The flight controller of a multirotor must be kept from the shaking of rotors that hover at 4,100 rpm. It is a board of 100 × 70 mm weighing about 40 g with its fixings, held by M3 screws at (±40, ±30) from the centre of the part to be designed. That part rests on four gel dampers at (±80, ±28), with M3 threads and 1.5 N/mm each. Cables rise from below and must pass close to both short ends of the board, at x = ±64. A dome covers it all, so rain isn't a concern, though damp is. Build rate: 200 a year.

The dampers are given, so only mass can lower the frequency at which the board swings. The rotors shake at 4,100/60 = 68 Hz.

I make the tray from 2.28 mm stainless steel 304, which weighs about 0.22 kg. With the board that is 0.26 kg on 6 N/mm, or 24 Hz, about a third of the rotors' rate. Some 14 % of the shaking then gets through. The same tray in aluminium would swing at about 36 Hz and pass about 40 %. Here the weight is the function.

The sheet is 176 × 76 mm with 8 mm corners, just enough to surround the damper screws. Two windows, 18 × 36 mm, let the cables up beside the board's ends. They start 5 mm beyond the board, so plugs and wires don't rub on it.

All holes are 3.4 mm for M3. The piece is flat, so laser cutting and deburring finish it, and stainless steel needs no coating against damp.

The part in FreeCAD (millimetres):

```python
"""Controller tray."""

import FreeCAD as App
import Part
from FreeCAD import Vector

CLEAR = {3: 3.4, 4: 4.5, 5: 5.5}
PLATE_T = 2.28
FC_HOLES = (80, 60)
DAMPERS = (160, 56)
SHELF_L = 176
SHELF_W = 76
SHELF_CORNER = 8
SHELF_WINDOW = (18, 36)
SHELF_WINDOW_X = 64


def grid(dx, dy):
    return [(sx * dx / 2, sy * dy / 2) for sx in (-1, 1) for sy in (-1, 1)]


def rounded_plate(length, width, radius, x=0):
    box = Part.makeBox(length, width, PLATE_T, Vector(x - length / 2, -width / 2, 0))
    corners = [e for e in box.Edges if e.BoundBox.ZLength > PLATE_T / 2]
    return box.makeFillet(radius, corners)


tray = rounded_plate(SHELF_L, SHELF_W, SHELF_CORNER)
cutters = [rounded_plate(*SHELF_WINDOW, 5, x) for x in (SHELF_WINDOW_X, -SHELF_WINDOW_X)]
for x, y in grid(*DAMPERS) + grid(*FC_HOLES):
    cutters.append(Part.makeCylinder(CLEAR[3] / 2, PLATE_T, Vector(x, y, 0)))

result = tray.cut(cutters)
Part.show(result)
```
